- 3,000 a year are needed, one for each coolant pump, to carry the motor's ratings where a fitter can read them.
- It lies on the outside of the motor's upright cylindrical shell, 143 mm in diameter with a 2.5 mm wall.
- Datum: the point on the shell midway between two rivet holes. The holes are 2.1 mm in diameter, at one height, 20 degrees to each side of the datum about the shell's axis.
- The rivets are 2 mm in diameter, with heads 3.5 mm across, and grip 3 mm in all.
- The shell is plain for 44 mm above the datum and 130 mm below it.
- Water-based coolant splashes it from all sides. It carries no load beyond its own weight.

The rivets grip 3 mm and the shell takes 2.5 mm of that, so the plate is 0.5 mm thick. Aluminium 5052-H32 suits it because it does not rust under coolant splash and is easily rolled this thin.

The blank is laser-cut, about 60 x 40 mm, then rolled to the shell's 71.5 mm radius. Rolled first, it lies against the shell without pulling at its rivets. The bend is slight: 0.25 / 71.75 gives 0.35% strain at the surface, little more than the alloy's elastic limit. The plate will spring back, so it has to be rolled tighter than its final radius.

It spans 48 degrees, which puts each hole 5 mm from an end and leaves about 47 mm between rivet heads for the ratings, yet to be marked. At 40 mm high it reaches 20 mm above the rivets, well inside the 44 mm of plain shell. The holes are 2.2 mm, for some play on the 2 mm rivets.

The part in CadQuery (millimetres):

```python
"""Nameplate. The origin is on the shell's axis, level with the datum, which lies at x = 71.5; z points up."""

import cadquery as cq

SHELL_D = 143
PLATE_ARC = 48
PLATE_H = 40
PLATE_T = 0.5
PLATE_RIVET = 20
PLATE_RIVET_D = 2

plate = (
    cq.Workplane("XZ")
    .moveTo((SHELL_D + PLATE_T) / 2, 0)
    .rect(PLATE_T, PLATE_H)
    .revolve(PLATE_ARC, (0, 0, 0), (0, 1, 0))
    .rotate((0, 0, 0), (0, 0, 1), -PLATE_ARC / 2)
)

rivet_hole = (
    cq.Workplane("YZ", origin=(SHELL_D / 2, 0, 0))
    .circle(PLATE_RIVET_D / 2 + 0.1)
    .extrude(5, both=True)
)
for side in (-1, 1):
    plate = plate.cut(rivet_hole.rotate((0, 0, 0), (0, 0, 1), side * PLATE_RIVET))

result = plate
```
